- Output shaft of a robot wrist, to which tools are bolted. 300 a year.
- Datum: the tool face. Depths in mm behind it.
- Tools: four M5 screws on a 41.3 circle, entering by 5; a 25 mm spigot, 2.3 long; tool foot 50 across.
- Front bearing: 12 × 21 × 5, from 9.25 to 14.25. Only its inner ring may be touched.
- Rear bearing: 12 × 24 × 6, from 41.55 to 47.55. A loose sleeve separates the inner rings.
- Bevel wheel: its long hub lies behind a shim, from 47.75 to 69.25. It must slide on without force, as pressing would harm its teeth.
- Everything on the shaft has to be clamped from the rear end.
- Load: 21 N m peak torque; 2.3 kg held up to 91 in front of the face.
- Workshop air, frequent tool changes.

Flange and shaft are one piece, so there is no joint between them to loosen. The flange is 50 mm across and 6 mm thick, enough thread for the M5 screws. Its 25 mm recess is 2.5 mm deep, so a tool's spigot never bottoms.

A 14.6 mm shoulder meets only the front bearing's inner ring. From there the shaft is 12 mm all the way. An M5 thread in its end takes the screw that clamps wheel, shim, rings and sleeve against that shoulder.

The wheel slides onto two flats, 10 mm apart, and is bonded there. Over 21 mm of length, the flats see about 136 MPa at peak torque. One short flat would see several times that. Shear at the flats is at most 16 × 21,000/(π × 10³) = 107 MPa.

42CrMo4 as delivered, about 30 HRC, bears both and keeps its threads through many tool changes. The part is turned, flatted, tapped and blackened.

The part in build123d (millimetres):

```python
"""Tool flange. Its face takes tools on four M5, PCD 41.3, and a 25 H7 recess.

z runs from the wrist centre toward the tool; the tool face lies at z = 56.25, so a depth behind it is 56.25 - z.
"""

import math
from collections import namedtuple
from build123d import *

Bearing = namedtuple("Bearing", "bore od width flange_d flange_t flange_z", defaults=(0, 0, 0))
CUT = Mode.SUBTRACT
CENTRE = [(0, 0)]


def polar(radius, angle, about=(0, 0)):
    return (about[0] + radius * math.cos(math.radians(angle)), about[1] + radius * math.sin(math.radians(angle)))


def ring(radius, count, start=0, about=(0, 0)):
    return [polar(radius, start + 360 * k / count, about) for k in range(count)]


FLANGE_FACE = 56.25
EDGE = 0.3
PITCH = {2: 0.4, 3: 0.5, 4: 0.7, 5: 0.8, 6: 1, 8: 1.25, 10: 1.5}
F6801 = Bearing(12, 21, 5, 23, 1.1)
F6901 = Bearing(12, 24, 6, 26.5, 1.5)
NOSE_TOP = 45.9
CARRIER_CEILING = 10.2
THIN_SHIM = 0.2
FLANGE_D, FLANGE_T, FLANGE_RECESS, FLANGE_RECESS_T = 50, 6, 25, 2.5
FLANGE_SPOTS = ring(41.3 / 2, 4, 45)
FINAL_HUB_END = -13
FLANGE_FLATS = 10


def steps(start, *runs):
    """Corners (radius, z) of a stepped diameter: each run is a diameter and the z at which it ends."""
    corners = []
    for d, end in runs:
        corners += [(d / 2, start), (d / 2, end)]
        start = end
    return corners


def section(outside, inside=0, edge=EDGE):
    """Half section of a turned piece, its outer edges broken. inside: a plain bore's diameter, or its steps."""
    if not isinstance(inside, list):
        inside = steps(outside[0][1], (inside, outside[-1][1]))
    corners, broken = [Vector(p) for p in outside + inside[::-1]], []
    for before, here, after in zip(corners[-1:] + corners, corners, corners[1:] + corners):
        a, b = here - before, after - here
        size = min(edge, 0.4 * a.length, 0.4 * b.length)
        if here.X > 0 and a.cross(b).Z > 0 and abs(a.dot(b)) < 1e-9 and size and min(a.length, b.length) > 0.45:
            broken += [here - a.normalized() * size, here + b.normalized() * size]
        else:
            broken.append(here)
    return [(p.X, p.Y) for p in broken]


def outline(corners, radius=0):
    """A polygon, with rounded corners if a radius is given."""
    corners = list(corners)
    if sum(a[0] * b[1] - a[1] * b[0] for a, b in zip(corners, corners[1:] + corners)) < 0:
        corners.reverse()
    with BuildSketch() as shape:
        Polygon(*corners, align=None)
        if radius:
            fillet(shape.vertices(), radius)
    return shape.sketch


def oblong(x0, x1, y0, y1, radius=0):
    return outline([(x0, y0), (x1, y0), (x1, y1), (x0, y1)], radius)


def prism(shape, z0, z1, mode=Mode.ADD, on=Plane.XY, draft=0, round_end=0):
    """Extrudes a sketch from z0 to z1; with draft it narrows that way, and round_end rounds the far edges."""
    way = on.z_dir * math.copysign(1, z1 - z0)
    with BuildPart() as body:
        for face in (on.offset(z0).location * shape).faces():
            extrude(face if face.normal_at().dot(way) > 0 else -face, abs(z1 - z0), taper=draft)
        if round_end:
            fillet(body.edges().group_by(Axis((0, 0, 0), way))[-1], round_end)
    add(body.part, mode=mode)


def turn(corners, spots=CENTRE, mode=Mode.ADD, on=Plane.XY, radius=0):
    """Revolves a half section about z at each spot."""
    with BuildPart() as body:
        revolve(Plane.XZ * outline(corners, radius), Axis.Z)
    add([on.location * Pos(*spot) * body.part for spot in spots], mode=mode)


def drill(spots, d, z0, z1, on=Plane.XY):
    turn(steps(z0, (d, z1)) + [(0, z1), (0, z0)], spots, CUT, on)


def tap(spots, size, mouth, end, on=Plane.XY):
    """A blind thread, with its core hole two pitches deeper."""
    floor = end + math.copysign(2 * PITCH[size], end - mouth)
    turn(steps(mouth, (size, end), (round(size - PITCH[size], 2), floor)) + [(0, floor), (0, mouth)], spots, CUT, on)


FLANGE_BEARING_Z = (CARRIER_CEILING - F6901.flange_t, NOSE_TOP + F6801.flange_t)
FLANGE_SHAFT_END, FINAL_WHEEL_BACK = FINAL_HUB_END + 0.5, FLANGE_BEARING_Z[0] - THIN_SHIM
FLANGE_FLATS_END = FINAL_WHEEL_BACK + 0.5
TOOL_FLANGE = section(steps(FLANGE_SHAFT_END, (F6801.bore, FLANGE_BEARING_Z[1]), (14.6, FLANGE_FACE - FLANGE_T), (FLANGE_D, FLANGE_FACE)),
                      steps(FLANGE_SHAFT_END, (0, FLANGE_FACE - FLANGE_RECESS_T), (FLANGE_RECESS, FLANGE_FACE)))

with BuildPart() as flange:
    turn(TOOL_FLANGE)
    for side in (-1, 1):
        prism(oblong(side * FLANGE_FLATS / 2, side * FLANGE_FLATS, -6, 6), FLANGE_SHAFT_END, FLANGE_FLATS_END, CUT)
    tap(CENTRE, 5, FLANGE_SHAFT_END, FLANGE_SHAFT_END + 10)
    drill(FLANGE_SPOTS, 5, FLANGE_FACE - FLANGE_T, FLANGE_FACE)

result = flange.part
```
